Job: a frame that holds up the sloping roof of a side box on a tracked carrier, under an equipment bracket. The bracket is centred at x 578 and brings down 1.5 kN on rough ground.

Coordinates are x from the hull's centreline and z from the ground. The box's inside faces are:

- floor at z 544.5
- outer wall at x 673.5, joined to the floor by a fold of 1.5 mm inner radius
- roof from x 673.5, z 653.5 up to x 443.5, z 714.5

The floor's inner edge rests on the hull side at x 445. Inboard of x 430 the space must stay open. A lamp cable passes at x 561, z 606, in a grommet that needs a 30 mm hole. It is dry inside. Keep it light; 80 a year.

A flat plate that fills the section carries the bracket's load to the hull side as a web, in shear, and needs no folds. I cut it by laser from 1.5 mm DC01 sheet, which welds to floor, wall and roof without burning through them.

The lower outer corner is cut off by 6 × 6 mm, so the plate clears the fold and seats on both faces.

Besides the 30 mm cable hole there are two lightening holes, 70 mm at x 495 and 56 mm at x 620. They take out about 75 g, a fifth of the plate, and leave at least 16 mm of metal between holes and edges. Between bracket and hull side, the weakest section runs through the larger hole. There 86 mm of height remains, and 1,500 N / (86 × 1.5) is about 12 MPa.

CAD program (build123d, mm):

```python
"""Sponson rib: stands in the side box under an equipment bracket.
Drawn flat: x runs from the hull's centreline, y is the height from the ground, and the sheet's middle is at z = 0."""

from build123d import *

HALF_WIDTH = 675
TUB_X = 445
SPONSON_Z = 543
SHOULDER_Z = 655
DECK_Z = 716
SKIN = 1.5  # hull sheet
SPONSON_HOLES = (((495, 622), 70), ((620, 603), 56))  # place and diameter; they lighten the rib on each side of the lamp cable
GROMMET_HOLE = 30
POCKET_X = 561
POCKET_ZS = (618, 606)
WALL_X = TUB_X - SKIN
EDGE_X = HALF_WIDTH - SKIN
LEDGE_Z = SPONSON_Z + SKIN
EDGE_Z = SHOULDER_Z - SKIN
ROOF_Z = DECK_Z - SKIN
LAMP_WAY = (POCKET_X, POCKET_ZS[1])
SPONSON_SECTION = [(WALL_X, LEDGE_Z), (EDGE_X - 6, LEDGE_Z), (EDGE_X, LEDGE_Z + 6), (EDGE_X, EDGE_Z), (WALL_X, ROOF_Z)]

with BuildPart() as rib:
    with BuildSketch():
        Polygon(*SPONSON_SECTION, align=None)
        for place, d in ((LAMP_WAY, GROMMET_HOLE), *SPONSON_HOLES):
            with Locations(place):
                Circle(d / 2, mode=Mode.SUBTRACT)
    extrude(amount=SKIN / 2, both=True)

result = rib.part
```
